A granule-spreading drone stands on two side skids, each joining a front and a rear leg. The skid lies in a plane leaning 9°. Datum in that plane: x aft, h up from the skid's axis at the feet.

- Leg sockets: 25.1 mm bore, 44 mm deep. Leg ends at (−320, 450) and (268, 560). The legs run down 10.6° forward and 19° aft of the h axis. An M5 bolt crosses each leg 24 mm from its end, square to the plane.
- Clamps for crossbars grip the legs at h = 222 (front) and 236 (rear).
- Rubber feet, 36 mm long, need straight seats at x = −276 and 335, h = 0.
- Granules fly out sideways: keep x = −100 to 150 clear up to 70 mm above h = 0.
- Landing: 760 N upward on each foot.
- Mud, stones and fertiliser. Yearly need: 40,000.

The sockets fix a 25 mm round tube, and one bent tube can make both legs and the runner without joints. I use 6061 with a 2 mm wall, bent soft, then solution-treated, quenched and aged to T6, drilled and powder-coated. The top 44 mm of each leg is masked from the powder: a coat of 0.06 to 0.1 mm would bring the tube to 25.12 mm or more, too thick for the 25.1 mm sockets.

The front leg's knee lies 102 mm ahead of its foot. A 760 N landing therefore bends it with about 78 N m. The section modulus is 770 mm³, so the stress is about 100 MPa, well under the yield of the aged tube.

All eight bends have a 50 mm centreline radius, so one bending die does them. Between bends, the runner keeps 39 mm of straight tube at the front foot and 43 mm at the rear, enough for the 36 mm feet. In between, the tube rises to h = 88. Its underside is then 75 mm up, and the granules pass beneath. The only holes are the two 5.2 mm cross holes near the ends.

CAD program (FreeCAD, mm):

```python
"""Skid hoop."""

import math

import FreeCAD as App
import Part
from FreeCAD import Vector

SKID_D = 25
SKID_WALL = 2
SKID_BEND = 50
HOOP = [(-320, 450), (-380, 130), (-330, 0), (-240, 0), (-122, 88), (178, 88), (297, 0), (400, 0), (418, 125), (268, 560)]
LEG_BOLT_Z = 24
LEG_BOLT_D = 5.2


def bent_line(points, radius):
    """A wire through the points, its corners rounded to the radius."""
    edges = []
    start = points[0]
    for before, corner, after in zip(points, points[1:], points[2:]):
        u = (before - corner).normalize()
        v = (after - corner).normalize()
        half = u.getAngle(v) / 2
        setback = radius / math.tan(half)
        bend_start = corner + u * setback
        bend_end = corner + v * setback
        bend_mid = corner + (u + v).normalize() * (radius / math.sin(half) - radius)
        edges.append(Part.LineSegment(start, bend_start).toShape())
        edges.append(Part.Arc(bend_start, bend_mid, bend_end).toShape())
        start = bend_end
    edges.append(Part.LineSegment(start, points[-1]).toShape())
    return Part.Wire(edges)


def swept(path, at, along, radius):
    """A round bar along the path."""
    profile = Part.Wire([Part.Circle(at, along, radius).toShape()])
    return path.makePipeShell([profile], True, False)


points = [Vector(x, y, 0) for x, y in HOOP]
path = bent_line(points, SKID_BEND)
along = points[1] - points[0]
hoop = swept(path, points[0], along, SKID_D / 2).cut(swept(path, points[0], along, SKID_D / 2 - SKID_WALL))

# leg bolt holes, right through the tube
bores = []
for top, knee in ((points[0], points[1]), (points[-1], points[-2])):
    p = top + (knee - top).normalize() * LEG_BOLT_Z
    bores.append(Part.makeCylinder(LEG_BOLT_D / 2, SKID_D + 2, Vector(p.x, p.y, -SKID_D / 2 - 1)))
hoop = hoop.cut(bores)

result = hoop
Part.show(result)
```
